Two of these plates, 188 mm apart, form the sides of a grapple's outer jaw. They close round logs up to 320 mm across and scrape along the ground. 400 a year.

Datum: the jaw's pivot, jaws open, x towards the other jaw, z up.
- Pivot pin: 25 mm, at (0, 0).
- Pressed stub pin: 25 mm, at (−49, −47). A link pulls on it with 20 kN, 26 mm inside the plate's inner face.
- A 10 mm doubler lies inside the plate round both pins, with radii of 21 and 25 mm.
- Tip plate, 6 mm thick: leading edge at (−235, −332), rising at 106° from +x for 94 mm.
- Brace, 6 mm thick: from (−124, −52), running 50 mm at 225°.

When this jaw meets a log alone, each plate takes 3.2 kN at the tip, square to the line to the pivot.

The plate is a curved arm, bent by the tip load and worn by bark and stones. It is laser cut from 6 mm wear steel of 450 HB.

The gripping edge is an arc of 172 mm radius, a little more than the largest log's 160. The back is an arc of 204 mm from a centre set higher, so the arm tapers from about 70 mm near the pins to 16 mm at the tip. Under the tip load the arm is weakest just above the tip plate, where it is 27 mm deep: 3.2 kN × 62 mm ÷ 745 mm³ = 266 MPa.

The stub pin settles the material. With the doubler its seat is 16 mm long, and the link pulls 24 mm from the seat's middle. The edge pressure reaches about 500 MPa, beyond structural steel's 355.

Round the pivot the edge keeps a 25 mm radius, which leaves 12.5 mm of metal beside the pin. Both holes are reamed, with 0.5 mm chamfers.

The model, in build123d:

```python
"""Wide jaw plate, drawn flat: y here is the brief's z, and the thickness runs along z."""

import math
from build123d import *

A = (0, 0)  # wide jaw and cylinder base in the frame
D = (-49, -47)  # links in the wide jaw


def polar(radius, angle, centre=(0, 0)):
    return centre[0] + radius * math.cos(math.radians(angle)), centre[1] + radius * math.sin(math.radians(angle))


PLATE = 6
EDGE = 0.5  # broken edges
PIN_HOLE = 25  # H7
HUB_R = 25
WIDE_OUTLINE = [(*polar(HUB_R, -42), 0), (*polar(HUB_R, 114), 0), (-76, -6, 40), (-249, -302, 5), (-233, -301, 5), (-58, -77, 0), (-37, -78, 22)]
WIDE_ARCS = {0: -HUB_R, 2: -204, 4: 172}


def outline(corners, arcs=()):
    """A face through corners (x, y, corner radius); arcs gives the radius of the side that starts at a corner."""
    with BuildSketch() as sketch:
        with BuildLine():
            for k, (start, end) in enumerate(zip(corners, corners[1:] + corners[:1])):
                if k in arcs:
                    RadiusArc(start[:2], end[:2], arcs[k])
                else:
                    Line(start[:2], end[:2])
        make_face()
        for x, y, radius in corners:
            if radius:
                fillet(sketch.vertices().sort_by_distance((x, y, 0))[0], radius)
    return sketch.sketch


face = outline(WIDE_OUTLINE, WIDE_ARCS)
thickness = PLATE
holes = (A, D)

with BuildPart() as plate:
    extrude(face, thickness, dir=(0, 0, 1))
    with Locations(*holes):
        Hole(PIN_HOLE / 2)
    chamfer([edge for side in plate.faces().filter_by(Plane.XY) for hole in side.inner_wires() for edge in hole.edges()], EDGE)

result = plate.part
```
